This is the fixed body of a direct drive that turns a camera head. z = 0 is the front face of the yoke that carries it, and plus points into the yoke.

- Yoke: 30 mm thick, with a room 53 mm wide round the axis up to z = 26, then a 42 mm bore. Four M3 threads lie at x = ±22, y = ±35. A circuit board needs everything beyond z = 29.
- Stator: 70 mm outside, iron from z = -18.5 to -8.5. The windings are 66 mm across and stand 5 mm out at each end.
- Rear bearing: 25 x 37 x 7, from z = 17.5 to 24.5. It takes 1.1 kN sideways in a landing.
- End bell: 72 mm disc, 2.5 mm thick, its front face at z = -28. It carries the front bearing.
- Motor leads leave at radius 28, at -90° or 145°.
- 80 a year, for outdoor use.

Two bearings must resist a large tilting load, so they belong far apart. Within the 28 mm drum they could stand only 21 mm apart. I add a tower that carries the rear bearing into the yoke, which makes it 45 mm and halves the bearing load.

Everything round is turned from 6061. The seats for bearing, stator and end bell open toward the front, so one chucking cuts them all and keeps them true. The stator rests on a 1 mm ledge at z = -8.5. The rear bearing stops at a 33 mm lip, and a groove before it takes a snap ring.

The drum is 75 mm outside, with 2.5 mm of wall round the stator. A thin 89 mm flange brings the four screws outside it. The tower is 28 mm long, and its end centres the housing in the yoke's bore. Two 9 mm holes suit either way out for the leads.

CAD program (build123d, mm):

```python
"""Drive housing."""

import math
from build123d import *

CLEAR = {2.5: 2.9, 3: 3.4, 4: 4.5}
BOND = 0.03  # play of a bonded or piloted round seat
BEARING_6805 = (25, 37, 7)
SNAP_RING, RING_PLAY = {12: (11.4, 1.3, 1), 25: (24.2, 1.5, 1.2), 37: (38, 2.3, 1.5)}, 0.1  # SW 12, SW 25 and SB 37: groove, width, thickness
TIGHT = 0.01  # interference of a bearing's seat
STATOR_70 = dict(outer=70, gap=51, bore=40, stack=10, head=5, rim=2)
DRUM_D = 75
DRUM_L = 28
DRUM_FLANGE_D = 90
DRUM_BACK = 2.5
BELL_D = 72
BELL_T = 2.5
DRUM_HOLES = [(x, y) for x in (-22, 22) for y in (-35, 35)]
STACK_Z, TOWER_D, TOWER_H, LIP_D = -18.5, 42, 28, 33
REAR_BEARING_Z = 17.5
LIP_Z = REAR_BEARING_Z + BEARING_6805[2]
LEAD_HOLE_D = 9
DRUM_LEAD_R = 28
PAN_TAIL = -90
ROLL_TAIL = 145
BASE = (Align.CENTER, Align.CENTER, Align.MIN)
DOWN = (0, 0, -1)


def polar(r, angle):
    return r * math.cos(math.radians(angle)), r * math.sin(math.radians(angle))


def drilled(at, along, d, depth, point=False):
    """A round hole in the piece being built; with point, it ends in the drill's cone."""
    with Locations(Plane(at, z_dir=along)):
        Cylinder(d / 2, depth, align=BASE, mode=Mode.SUBTRACT)
        if point:
            with Locations((0, 0, depth)):
                Cone(d / 2, 0, 0.3 * d, align=BASE, mode=Mode.SUBTRACT)


def section(*corners):
    """Half the section of a round piece, as (diameter, z) corners."""
    with BuildSketch(Plane.XZ) as half:
        Polygon(*[(d / 2, z) for d, z in corners], align=None)
    return half.sketch


def ring_groove(d):
    """Diameter and width of the groove for a snap ring."""
    return SNAP_RING[d][0], SNAP_RING[d][2] + RING_PLAY


STATOR_SEAT_Z = STACK_Z + STATOR_70["stack"]
HOUSING_OUTSIDE = [(DRUM_D, -DRUM_L), (DRUM_D, -DRUM_BACK), (DRUM_FLANGE_D - 1, -DRUM_BACK), (DRUM_FLANGE_D - 1, 0), (TOWER_D - BOND, 0), (TOWER_D - BOND, TOWER_H - 0.5), (TOWER_D - 1, TOWER_H)]
HOUSING_INSIDE = [(BELL_D + BOND + 0.6, -DRUM_L), (BELL_D + BOND, 0.3 - DRUM_L), (BELL_D + BOND, BELL_T - DRUM_L), (STATOR_70["outer"] + 0.05, BELL_T - DRUM_L), (STATOR_70["outer"] + 0.05, STATOR_SEAT_Z),
                  (STATOR_70["outer"] - 2, STATOR_SEAT_Z), (STATOR_70["outer"] - 2, -DRUM_BACK), (BEARING_6805[1] + 1.3, -DRUM_BACK), (BEARING_6805[1] + 0.3, 0.5 - DRUM_BACK),
                  (BEARING_6805[1] + 0.3, REAR_BEARING_Z - 4), (BEARING_6805[1] - TIGHT, REAR_BEARING_Z - 3), (BEARING_6805[1] - TIGHT, LIP_Z), (LIP_D, LIP_Z), (LIP_D, TOWER_H)]
DRUM_LEADS = [polar(DRUM_LEAD_R, a) for a in (PAN_TAIL, ROLL_TAIL)]

with BuildPart() as housing:
    revolve(section(*HOUSING_OUTSIDE, *HOUSING_INSIDE[::-1]), Axis.Z)
    drilled((0, 0, REAR_BEARING_Z), DOWN, *ring_groove(BEARING_6805[1]))
    for x, y in DRUM_HOLES:
        drilled((x, y, 0), DOWN, CLEAR[3], DRUM_BACK)
    for x, y in DRUM_LEADS:
        drilled((x, y, 0), DOWN, LEAD_HOLE_D, DRUM_BACK)

result = housing.part
```
